Background: the handle of a small boat winch turns on a pin fixed in a moulded crank arm.

Heights count from the pin's seat in the arm.
- The arm and its boss, 12 mm across outside, can hold the pin up to 13.2 mm. Below the seat is a recess 11.4 mm across and 1.8 mm deep, and nothing may stand out of it.
- The handle's outer bearing has a 6.2 mm bore from 65.9 to 72.4 mm.
- A push-on ring for a 6 mm shaft sits on the pin from 73.0 to 73.9 mm and keeps the handle on.
- The handle's end face is at 75.4 mm; the pin must not pass it.
- Someone leaning on the handle puts 100 N sideways on the outer bearing.
- The pin must not turn or pull through. Salt water. 12,000 a year.

Bending decides this pin. The outer bearing's middle is 56 mm beyond the boss, so 100 N gives 5.6 N m there. At 6 mm diameter throughout that would be 264 MPa, above the yield of soft 304 stainless at about 205. An 8 mm shank brings it to 111 MPa.

So the shank is 8 mm and tapers to 6 mm between 61.9 and 64.4 mm, just before the bearing, where hardly any bending is left. The 6 mm tip suits both bearing and ring and ends flush with the handle at 75.4 mm.

A head 11 mm across and 1.8 mm thick fills the recess and stops the pin from pulling through. Knurling under the head grips the plastic when the pin is pressed in. Head, shank and reduced tip are cold-formed from wire, with no turning.

The model, in CadQuery:

```python
"""Grip pin. Knurled under its head, where it is pressed into the crank."""

import cadquery as cq

PLAY = 0.2  # running and slip fits of moulded pieces
PIN_D = 6
CRANK_POCKET = 1.2
CRANK_T = 6.2
CRANK_Z = 7
SHANK_D = 8
PIN_HEAD_D = 11
PIN_HEAD_H = 1.8
GRIP_Z = CRANK_Z + CRANK_T - CRANK_POCKET + PLAY
GRIP_L = 72
CAP_L = 9.5

PIN_L = GRIP_Z + GRIP_L - CRANK_Z - PIN_HEAD_H
PIN_SECTION = [(0, -PIN_HEAD_H), (PIN_HEAD_D / 2 - 0.3, -PIN_HEAD_H), (PIN_HEAD_D / 2, 0.3 - PIN_HEAD_H), (PIN_HEAD_D / 2, 0), (SHANK_D / 2, 0),
               (SHANK_D / 2, PIN_L - CAP_L - 4), (PIN_D / 2, PIN_L - CAP_L - 1.5), (PIN_D / 2, PIN_L - 0.4), (PIN_D / 2 - 0.4, PIN_L), (0, PIN_L)]

pin = cq.Workplane("XZ").polyline(PIN_SECTION).close().revolve(360, (0, 0, 0), (0, 1, 0))

result = pin
```
